- Finger control of a siren: it turns a thin steel band round a drum, to open the sound ports.
- Band: 57.5 mm outer radius, 1 mm thick, 39 mm wide. Between its windows and a raised hoop there is a free patch, 18 mm round the band and centred on its width.
- The band turns 22.5° against a spring; normal pull 11 to 13 N.
- The finger, up to 16 mm thick, pulls along the tangent, about 85 mm from the drum's axis, and must not slip off outward.
- A rough user may pull with 50 N.
- Outdoors, handled with bare fingers.
- 10,000 a year.

A bent strip is enough: 1.5 mm S355, blanked, tumbled and formed, then painted together with the band.

The foot is 16 mm wide and about 13 mm long, and is curved to the band's 57.5 mm radius, so it lies flat for spot welding inside the free patch. From there the strip turns outward with an inside radius of one thickness. The blade widens to 26 mm above the foot and tapers to a 10 mm hook.

The hook curls round with an 8.5 mm inside radius, which takes a 16 mm finger and keeps it from slipping outward. Its tip corners are rounded by 4.5 mm.

A bare finger lies across both long edges of the hook. Left square as blanked they can cut, so the blanks are tumbled before forming, until their edges are rounded by about 0.3 mm.

The weakest place is the foot's bend. A 50 N pull acts about 29 mm above it: 50 x 29 / (16 x 1.5² / 6) = 240 MPa, below the 355 MPa yield.

The part in FreeCAD (millimetres):

```python
"""Lever.

The origin lies on the band's outer face, 57.5 mm from the drum's axis. Z points outward there, Y runs round the band,
and X runs along the drum's axis.
"""

import math

import FreeCAD as App
import Part
from FreeCAD import Vector

BAND_R = 57.5
STRIP_T = 1.5
LEVER_FOOT = 16
LEVER_W = 26
HOOK_W = 10
TIP_R = 4.5
EDGE_R = 0.3  # the blanks are tumbled, as a bare finger lies across the hook's edges
LEVER_RUN = [2, (BAND_R, -9.5), 1.5, (1.5, 118), 16, (10, 15), 3, (8.5, -136), 5.5]
BLADE = [(LEVER_FOOT / 2, 3.5, 1.5), (LEVER_W / 2, 3.5, 1.5), (HOOK_W / 2, 15, 3)]  # shoulder and taper of the long flat


def nearest_edge(shape, point):
    return min(shape.Edges, key=lambda edge: edge.CenterOfMass.distanceToPoint(point))


def profile(*corners):
    """A plate through corners (x, y), or (x, y, radius) where they are rounded."""
    points = [Vector(c[0], c[1], 0) for c in corners]
    plate = Part.Face(Part.makePolygon(points + points[:1])).extrude(Vector(0, 0, STRIP_T))
    for x, y, radius in (c for c in corners if len(c) == 3):
        plate = plate.makeFillet(radius, [nearest_edge(plate, Vector(x, y, STRIP_T / 2))])
    return plate


def strip_path(run):
    """The underside of a bent strip as (y, z, heading) at the start, middle and end of each step;
    its first bend starts at the origin."""
    y, z, heading = -run[0], 0, 0
    path = [(y, z, heading)]
    for step in run:
        if isinstance(step, tuple):
            radius, turn = step[0] + STRIP_T * (step[1] > 0), math.radians(step[1])
            chord = 2 * radius * math.sin(abs(turn) / 4)
        else:
            chord, turn = step / 2, 0
        for _ in range(2):
            y += chord * math.cos(heading + turn / 4)
            z += chord * math.sin(heading + turn / 4)
            heading += turn / 2
            path.append((y, z, heading))
    return path


def strip(run, first, last, width):
    """The steps of a bent strip from first up to, but not including, last."""
    steps = run[first:last]
    path = strip_path(run)[2 * first : 2 * last + 1]
    under = [Vector(-width / 2, y, z) for y, z, _ in path]
    over = [Vector(-width / 2, y - STRIP_T * math.sin(a), z + STRIP_T * math.cos(a)) for y, z, a in reversed(path)]

    outline = []
    for side_points, side_steps, next_points in ((under, steps, over), (over, steps[::-1], under)):
        for i, step in enumerate(side_steps):
            start, middle, end = side_points[2 * i : 2 * i + 3]
            if isinstance(step, tuple):
                outline.append(Part.Arc(start, middle, end).toShape())
            else:
                outline.append(Part.makeLine(start, end))
        outline.append(Part.makeLine(side_points[-1], next_points[0]))
    return Part.Face(Part.Wire(outline)).extrude(Vector(width, 0, 0))


def strip_face(run, index):
    """The plane of one of a strip's flats, with its origin where the flat begins."""
    y, z, heading = strip_path(run)[2 * index]
    return App.Placement(Vector(0, y, z), App.Rotation(Vector(1, 0, 0), math.degrees(heading)))


foot = strip(LEVER_RUN, 0, 4, LEVER_FOOT)

side = [(LEVER_FOOT / 2, 0), *BLADE, (HOOK_W / 2, LEVER_RUN[4])]
blade = profile(*side, *[(-x, *rest) for x, *rest in reversed(side)])
blade.Placement = strip_face(LEVER_RUN, 4)

hook = strip(LEVER_RUN, 5, 8, HOOK_W)

side = [(HOOK_W / 2, 0), (HOOK_W / 2, LEVER_RUN[8], TIP_R)]
tip = profile(*side, *[(-x, *rest) for x, *rest in reversed(side)])
tip.Placement = strip_face(LEVER_RUN, 8)

lever = foot.multiFuse([blade, hook, tip]).removeSplitter()

# From the tip's two edges the rounding runs on along both sides, down to the foot
end = strip_face(LEVER_RUN, len(LEVER_RUN))
tip_edges = [nearest_edge(lever, end.multVec(Vector(0, 0, z))) for z in (0, STRIP_T)]
result = lever.makeFillet(EDGE_R, tip_edges)
Part.show(result)
```
